An inspection camera with a round steel body, 30 mm in diameter and about 70 g, lies in a half-round cradle on the front of a pipe robot. The part wanted is the loose upper half of that clamp: it must press the camera into the cradle so that it neither turns nor slides when the robot bumps along, and let a crew with a small key take the camera out. The cradle has ears with clear holes for M2.5 screws, and loose nuts beneath, at 20.8 mm to each side of the camera's axis, and about 28 mm of plain camera body is free to grip; it all gets wet, and five are needed a year.

For a clamp to grip, its halves must not meet. The cap's half ring therefore ends 2.5 mm short of the camera's middle, so the screws always pull on the camera and not on a closed joint.

The band is 2.5 mm thick and 10 mm wide, about a third of the free length, which is plenty for 70 g. Its ears are 2.2 mm thick and reach out to 23.7 mm, with holes tapped M2.5 at 20.8 mm. A blend of 1.6 mm joins each ear to the band, where the screw bends it most. It ends 18 mm from the axis, 1.5 mm short of the screw's hole. Nothing keeps loose nuts under the cradle from turning, so with clear holes in the cap the crew would need a 5 mm spanner as well as the small key. The cap's two holes are therefore tapped M2.5, and the screws go in from below, through the cradle's ears. At a pitch of 0.45 mm the 2.2 mm ears give almost five turns of thread, and the nuts are left out. A 12 mm screw reaches through both ears, 9.4 mm in all, and the 36 mm free beneath them leave room to draw it out with the key.

It is milled from 6061-T6. The profile is the same through the whole width, so band and ears are cut from one face, the other face is cleaned, and the two holes are drilled and tapped. Then it is anodised, because bare aluminium corrodes where it lies wet against the steel of camera and screws.

The part in CadQuery (millimetres):

```python
"""Camera cap."""

import cadquery as cq

CAMERA_D = 30
BAND_W = 10
BAND_T = 2.5
BAND_GAP = 5
BAND_EAR = (23.7, 2.2)
BAND_SCREW = 20.8
SIDES = (-1, 1)


def band():
    """Half ring and ears about the camera's axis, drawn below it: the cap is upside down here, and is turned over to lie on the camera."""
    reach, thickness = BAND_EAR
    ear_z = -BAND_GAP / 2 - thickness

    ears = (
        cq.Workplane("XY", origin=(0, 0, ear_z))
        .box(2 * reach, BAND_W, thickness, centered=(True, True, False))
    )
    above = (
        cq.Workplane("XY", origin=(0, 0, -BAND_GAP / 2))
        .box(2 * CAMERA_D, 2 * BAND_W, CAMERA_D, centered=(True, True, False))
    )
    camera = cq.Workplane("XZ").circle(CAMERA_D / 2).extrude(BAND_W, both=True)

    # inside corners where the ears meet the ring
    outer_r = CAMERA_D / 2 + BAND_T
    corners = cq.selectors.BoxSelector(
        (-outer_r, -1, ear_z - 0.1), (outer_r, 1, ear_z + 0.1)
    )
    body = (
        cq.Workplane("XZ")
        .circle(outer_r)
        .extrude(BAND_W / 2, both=True)
        .cut(above)
        .union(ears)
        .edges("|Y")
        .edges(corners)
        .fillet(1.6)
        .cut(camera)
    )

    # tapped M2.5, drawn at the thread's outer diameter; the screws come through the cradle's ears
    screws = (
        cq.Workplane("XY")
        .pushPoints([(side * BAND_SCREW, 0) for side in SIDES])
        .circle(2.5 / 2)
        .extrude(-(BAND_GAP + 1))
    )
    return body.cut(screws)


result = band()
```
